- Collects three drains under a washing machine's tub into one hose.
- Datum: z = 0 is the plane of the tub's two screw bosses, and y = 0 the line of the drains.
- Drains: round spigots, 33 mm in diameter at their ends with 0.5° of draft, pointing down to z = -12 at x = -80, -25 and 104. Each has four small ribs that end at z = 0.3.
- Bosses for 4.8 mm screws at x = -25 and 104, y = -33.
- Hose: cuff bore 30 mm, upright at x = 44.5, its upper end at z = -64. It is corrugated, 35 mm outside and 1.1 m long, and lies on the floor at z = -274 to drain.
- Flow: 0.6 l/s from the drain at x = -80, by gravity. It must not back up into the one at x = 104, whose bowl has its floor at z = 16.
- Water with lint and detergent.
- To come off for cleaning.
- 200,000 a year.

A straight pipe under all three drains is the shortest way and catches the least lint. Moulded in PP, it grows from 40 to 44.5 mm outside over 236 mm, because its core draws out of one end. That end stays open for a welded cap. The floor of the pipe dips by under 1 mm past the outlet, so a little water stays there.

Three sockets go up over the spigots. Each has a 37.2 mm recess for a 32 × 2.5 mm O-ring, squeezed from 2.5 to 2.0 mm. The spigots' ribs keep the ring down in its recess. Two hollow towers take the screws, so the whole piece pulls off downward.

The outlet is 30.6 mm outside with a 0.8 mm bead, over which the cuff stretches. Its bore is 25 mm at the narrowest: 0.6 l/s runs at 1.2 m/s there, which takes about 75 mm of head for the speed and 37 mm for the sharp mouth before the hose's fall helps. The bowl's floor at x = 104 is only 71 mm above the pipe's, so the water would back up if the hose were not laid on the floor and running full. Then about 45 mm are lost at the outlet, 110 mm in the hose's friction (with a factor of 0.08 for its corrugations), 15 mm in its bends and 35 mm at its end: 205 mm, of the 272 mm from the hose's end up to the bowl's floor. That leaves some 65 mm in hand.

The model, in build123d:

```python
"""Manifold. A pipe along x with three sockets that go over the tub's spigots on O-rings, two screw towers, and the beaded outlet for the hose.
Here z = 0 is the pipe's axis, 36 mm below the plane of the tub's screw bosses."""

import math
from build123d import *

WALL, THIN_WALL = 3, 2.4
DRAFT = 1.5
RIB_ROOT = 2.4
CLEAR = {3.5: 4, 4.2: 4.8, 4.8: 5.4, 6.3: 7}
HOSE_X = 44.5
WASH_FLOOR_Z = 305
SUMP_Z = 280
SPIN_FLOOR_Z = 290
DRAIN_Y, VALVE_X, OVERFLOW_X, SPIN_DRAIN_X = 169, -80, -25, 104
SPIGOT_D = 33
HOSE_BORE = 30
MANIFOLD_Z, MANIFOLD_X, MANIFOLD_D, OUTLET_Z = 238, (-104, 132), 40, 186
SOCKET_Z = 274
SOCKET_SEAL_D = 37.2
SOCKET_SEAL_H = 3.6
MANIFOLD_SCREW_Y = DRAIN_Y - 33
HOSE_BEAD = 0.8


def tan(angle):
    return math.tan(math.radians(angle))


def outline(corners, radius=0):
    """A closed outline through corners (u, v) or (u, v, radius)."""
    face = Face(Wire.make_polygon([c[:2] for c in corners]))
    face = face if face.normal_at().Z > 0 else Face(Wire.make_polygon([c[:2] for c in corners[::-1]]))
    for corner in corners:
        if r := corner[2] if len(corner) > 2 else radius:
            face = face.fillet_2d(r, [face.vertices().sort_by_distance(corner[:2])[0]])
    return face


def rectangle(x0, x1, y0, y1, radius=0, grow=0):
    return outline([(x0 - grow, y0 - grow), (x1 + grow, y0 - grow), (x1 + grow, y1 + grow), (x0 - grow, y1 + grow)], radius and max(radius + grow, 0.5))


def drafted(face, z0, z1, angle=DRAFT, edge=0):
    """The outline drawn from z0, where it has its true size, to z1, narrowing by the draft. edge rounds the far end."""
    face = face if face.normal_at().Z > 0 else -face
    prism = Solid.extrude_taper(face, (0, 0, abs(z1 - z0)), angle) if angle else Solid.extrude(face, (0, 0, abs(z1 - z0)))
    if edge:
        prism = prism.fillet(edge, prism.faces().sort_by(Axis.Z)[-1].edges())
    return (prism if z1 > z0 else prism.mirror(Plane.XY)).translate((0, 0, z0))


def turned(profile, at=(0, 0), start=0, end=360):
    """A profile of (radius, z) or (radius, z, corner radius), revolved about an upright axis."""
    return Solid.revolve(Plane.XZ * outline(profile), end - start, Axis.Z).rotate(Axis.Z, start).translate((*at, 0))


def peg(d, z0, z1, at=(0, 0), angle=0):
    """A round boss or hole, d across at z0, narrowing by the draft toward z1."""
    return turned([(0, z0), (d / 2, z0), (d / 2 - abs(z1 - z0) * tan(angle), z1), (0, z1)], at)


def rib(a, b, root_z, tip_z, thick=RIB_ROOT, angle=1):
    """A straight drafted rib from a to b."""
    length, way = math.dist(a, b), math.degrees(math.atan2(b[1] - a[1], b[0] - a[0]))
    return drafted(rectangle(0, length, -thick / 2, thick / 2), root_z, tip_z, angle).rotate(Axis.Z, way).translate((*a, 0))


def cut(*solids):
    add(list(solids), mode=Mode.SUBTRACT)


def join(*solids):
    add(list(solids))


VALVE_AT, OVERFLOW_AT, SPIN_DRAIN_AT = (VALVE_X, DRAIN_Y), (OVERFLOW_X, DRAIN_Y), (SPIN_DRAIN_X, DRAIN_Y)
DRAINS = [(VALVE_AT, SUMP_Z), (OVERFLOW_AT, WASH_FLOOR_Z), (SPIN_DRAIN_AT, SPIN_FLOOR_Z)]
MANIFOLD_SCREWS = [((x, MANIFOLD_SCREW_Y), z) for (x, _), z in DRAINS[1:]]


def manifold_pipe(inset, x0, x1):
    r = lambda x: MANIFOLD_D / 2 - inset + (x - MANIFOLD_X[0]) * tan(0.55)
    return Solid.make_cone(r(x0), r(x1), x1 - x0, Plane((x0, 0, 0), z_dir=(1, 0, 0)))


def manifold_bore(past):
    return manifold_pipe(THIN_WALL, MANIFOLD_X[0] + THIN_WALL, MANIFOLD_X[1] + past)


def manifold_turrets(inset):
    """The two screw towers as solids: their outsides at inset 0."""
    return [peg(16 - 2 * inset, 0, SOCKET_Z - MANIFOLD_Z - inset, (x, y - DRAIN_Y), 0.8) for (x, y), _ in MANIFOLD_SCREWS]


top, outlet, stem = SOCKET_Z - MANIFOLD_Z, OUTLET_Z - MANIFOLD_Z, HOSE_BORE / 2 + 0.3
sockets = [(x, 0) for (x, _), _ in DRAINS]
with BuildPart() as manifold:
    add(manifold_pipe(0, *MANIFOLD_X))
    join(Solid.make_cone(MANIFOLD_D / 2, 0, 0.6, Plane((MANIFOLD_X[0], 0, 0), z_dir=(-1, 0, 0))), *[peg(SOCKET_SEAL_D + 4.4, 0, top, at, 0.5) for at in sockets],
         *manifold_turrets(0), *[rib((x, y - DRAIN_Y), (x, -15), 0, top - 6, WALL, 0.6) for (x, y), _ in MANIFOLD_SCREWS],
         turned([(0, 0), (stem, 0), (stem, outlet + 7), (stem + HOSE_BEAD, outlet + 6), (stem + HOSE_BEAD, outlet + 5), (stem - 0.7, outlet), (0, outlet)], (HOSE_X, 0)))
    cut(manifold_bore(1), peg(HOSE_BORE - 4, outlet, 0, (HOSE_X, 0), 0.5), *[peg(SPIGOT_D + 1, top, 0, at, 0.5) for at in sockets],
        *[peg(SOCKET_SEAL_D, top, top - SOCKET_SEAL_H, at, 0.5) for at in sockets], *[peg(SOCKET_SEAL_D + 1, top, top - 0.8, at, 35) for at in sockets],
        *manifold_turrets(THIN_WALL), *[peg(CLEAR[4.8], top - WALL, top, (x, y - DRAIN_Y)) for (x, y), _ in MANIFOLD_SCREWS])

result = manifold.part
```
